- Trips an inductive limit switch at the end of a moving beam's travel.
- The switch stands still and looks up. It senses steel up to 5 mm away, over its middle.
- The beam's flat underside passes 23 mm above the switch's face.
- The switch must trip 3 mm before the beam meets its buffer, and stay tripped through the buffer's 50 mm stroke.
- Room sideways, from the switch's middle: 13 mm towards a guide block's riser and 22 mm towards the buffer.
- The beam accelerates at 15 m/s². Indoors, dry.
- Quantity: 24 a year.

The switch has to stay covered for 3 + 50 = 53 mm. A 60 mm block leaves 7 mm over, so the signal cannot drop out with the buffer pressed home and let the drive restart.

An inductive switch sees steel best, which rules out the aluminium that would otherwise do. The block is S235, 21 mm high, and leaves a 2 mm gap: well inside the 5 mm range, with room for a beam that sits slightly low. It is 20 mm wide and stands 4 mm off the switch's middle, which keeps it 7 mm clear of the riser and still covers the sensing point.

Two M4 screws, 40 mm apart, hold it from below. Their heads sit in 5 mm counterbores, 1 mm under the face, so they do not eat into the gap. The block is milled square and nickel plated against rust.

CAD program (OpenSCAD, mm):

```openscad
// Y dog.

$fn = 96;

eps = 0.01;

clearance = 4.5;    // M4
counterbore = 8.5;  // M4 cap head

y_dog = [20, 60, 21];

// The screws go up into the tapped face at z = 0, with their heads below.
screw_y = 20;
grip = 16;
sink = 5;

// Clearance hole, with its counterbore.
module clear() {
    translate([0, 0, -grip - eps])
        cylinder(d = clearance, h = grip + 2 * eps);
    translate([0, 0, -grip - sink - eps])
        cylinder(d = counterbore, h = sink + eps);
}

difference() {
    translate([-y_dog.x / 2, -y_dog.y / 2, -y_dog.z])
        cube(y_dog);
    for (y = [-screw_y, screw_y])
        translate([0, y, 0])
            clear();
}
```
